Behind the open mouth of a vacuum pump's cowl sits a round fan. One part must hold this fan in the cowl and keep fingers off its blades.

- Datum: the front face of the fan's lug plate, on the fan's axis; z points forward, out of the pump.
- Fan: 0.62 kg, barrel 150 mm across, reaching z = 34. Its lug plate is 4 mm thick, with two screw holes 162 mm apart on a line rising 55° to the right, seen from the front.
- Cowl: four boss faces at z = 3, 84 mm to each side and 35 mm above and below the axis, cored for 3.5 mm tapping screws driven from behind.
- Forward of z = 15 the cowl's bore narrows from 165 to 160 mm. Its front wall is at z = 51, with a 153 mm opening.
- About 150 m³/h of indoor air at 5–40 °C passes through.
- Make 4,000 a year.

Holding the fan and guarding it are joined in one moulding: a sleeve round the barrel with the guard across its front. Glass-filled PA6 keeps the 2.1 mm sleeve and the thin bars stiff. Everything tapers along the fan's axis, so the mould needs no slides.

The guard's rings are 1.8 mm wide at 7 mm pitch. The 5.2 mm gaps stop a finger, yet 5.2 / 7 leaves about three quarters of the ringed area open, less the spokes. Eight spokes tie the rings together. The bars stand 13.5 mm ahead of the fan's barrel.

The sleeve clears the barrel by 0.4 to 0.8 mm, so the fan slides in from behind and little air slips back round it. At 50.5 mm long, the sleeve stops 0.5 mm short of the cowl's front wall, so the ears seat on their bosses first.

Those four ears are 3 mm thick, which fills the space between datum and boss faces. Two bosses 10 mm high take the fan's screws; a 13 mm screw through the 4 mm plate has 9 mm of hold.

The model, in CadQuery:

```python
"""Grille."""

from math import atan2, cos, degrees, hypot, radians, sin, tan
import cadquery as cq

WALL = 3
SNOUT_END = 120
FAN = 62
FAN_R = 75
FAN_LUGS = 162
FAN_PLATE = 4
FAN_TURN = 55
GRILLE, GRILLE_T, GRILLE_RINGS, GRILLE_EAR = FAN + FAN_PLATE, 3, range(23, 73, 7), (84, 35)
GRILLE_H = SNOUT_END - WALL - 0.5 - GRILLE


def polar(r, angle):
    return r * cos(radians(angle)), r * sin(radians(angle))


def bolt_circle(r, count, start=0):
    return [polar(r, start + 360 * k / count) for k in range(count)]


def slope(length, angle):
    return length * tan(radians(angle))


FAN_SCREWS, GRILLE_SCREWS = bolt_circle(FAN_LUGS / 2, 2, FAN_TURN), [(i * GRILLE_EAR[0], k * GRILLE_EAR[1]) for i in (-1, 1) for k in (-1, 1)]


def turned(profile):
    """A solid of revolution: (r, z) points about Z."""
    return cq.Workplane("XZ").polyline(profile).close().revolve(360, (0, 0, 0), (0, 1, 0))


def peg(at, r, length, angle):
    """A drafted boss or core pin that narrows upwards."""
    return turned([(0, 0), (r, 0), (r - slope(length, angle), length), (0, length)]).translate(at)


"""The grille on the sleeve that carries the fan, and the room inside."""
back, outer = GRILLE_H - GRILLE_T, FAN_R + 2.9


def bar(middle, width):
    return [(middle - width / 2, back), (middle + width / 2, back), (middle + width / 2 - 0.15, GRILLE_H), (middle - width / 2 + 0.15, GRILLE_H)]


grille = peg((0, 0, 0), outer, GRILLE_H, 0.6).cut(
    turned([(0, back), (FAN_R - slope(GRILLE_T, 3), back), (FAN_R, GRILLE_H), (0, GRILLE_H)])
)
for r in GRILLE_RINGS:
    grille = grille.union(turned(bar(r, 1.8)))
grille = grille.union(peg((0, 0, back), 17, GRILLE_T, 3))

spoke = cq.Workplane("YZ", origin=(16, 0, 0)).polyline(bar(0, 2.4)).close().extrude(FAN_R - 15)
for k in range(8):
    grille = grille.union(spoke.rotate((0, 0, 0), (0, 0, 1), 45 * k))

for x, y in GRILLE_SCREWS:
    ear = (
        cq.Workplane("XY")
        .center(0.9 * x, 0.9 * y)
        .slot2D(0.2 * hypot(x, y) + 10, 10, degrees(atan2(y, x)))
        .extrude(GRILLE_T, taper=2)
    )
    grille = grille.union(ear)
for x, y in FAN_SCREWS:
    grille = grille.union(peg((x, y, 0), 4.2, 10, 1))

grille = grille.cut(peg((0, 0, 0), outer - 2.1, back, 0.6))
for x, y in FAN_SCREWS:
    grille = grille.cut(peg((x, y, 0), 1.45, 10, 0.5))
for x, y in GRILLE_SCREWS:
    grille = grille.cut(peg((x, y, 0), 2, GRILLE_T, 1))

result = grille
```
